Electrics sit under a flat hatch on a sprayer's hood, and spray or dew must not reach them. This part seals the hatch to its frame.

- Hatch: 242 x 266 mm. Opening in the frame: 204 x 228 mm with 6 mm corners, on the same centre.
- Eight M5 screws: at the corners of a 222 x 246 mm rectangle and in the middle of each side.
- A metal ring round each screw, 8 mm outside, holds hatch and frame 2 mm apart.
- The hatch is opened for repairs and must seal again afterwards.
- Sun, water and crop chemicals; 150 a year.

The rings fix the gap at 2 mm, so the seal has to be soft enough to fill it without bowing a thin hatch between its screws. Closed-cell EPDM foam, 3 mm thick, is squeezed by a third. It does not soak up water, and it springs back after the hatch has been off.

I cut it by laser in one piece, so there is no joint at a corner to leak. The frame of foam is 19 mm wide all round and follows the hatch's edge and the opening.

The eight holes are 8 mm, to fit round the rings. They leave 5 mm of foam towards the opening and 6 mm towards the outside, so the seal runs unbroken on both sides of every screw. The foam also keeps the rings in place while the hatch is put on.

The part in build123d (millimetres):

```python
"""Hatch gasket."""

from build123d import *

PLATE = 3
BODY_HALF = 125
INSIDE_HALF = BODY_HALF - PLATE
HOOD_REAR = 156
GASKET_T = 3
HATCH_FRONT = 426
HATCH_WINDOW = (204, 228)
HATCH_Y = 293
HATCH_SCREWS = [(x, HATCH_Y + y) for x in (-111, 0, 111) for y in (-123, 0, 123) if x or y]
GASKET_SPACER = (5.3, 8)
CUT = Mode.SUBTRACT
margin = 1
front = HATCH_FRONT
t = GASKET_T
hole = GASKET_SPACER[1]
window = True

rear = HOOD_REAR + PLATE + margin
with BuildPart() as part:
    with BuildSketch() as plan:
        with Locations((0, (rear + front) / 2)):
            Rectangle(2 * (INSIDE_HALF - margin), front - rear)
        if margin:
            fillet(plan.vertices(), 4)
        if window:
            with Locations((0, HATCH_Y)):
                RectangleRounded(*HATCH_WINDOW, 6, mode=CUT)
        with Locations(HATCH_SCREWS):
            Circle(hole / 2, mode=CUT)
    extrude(amount=t)

result = part.part
```
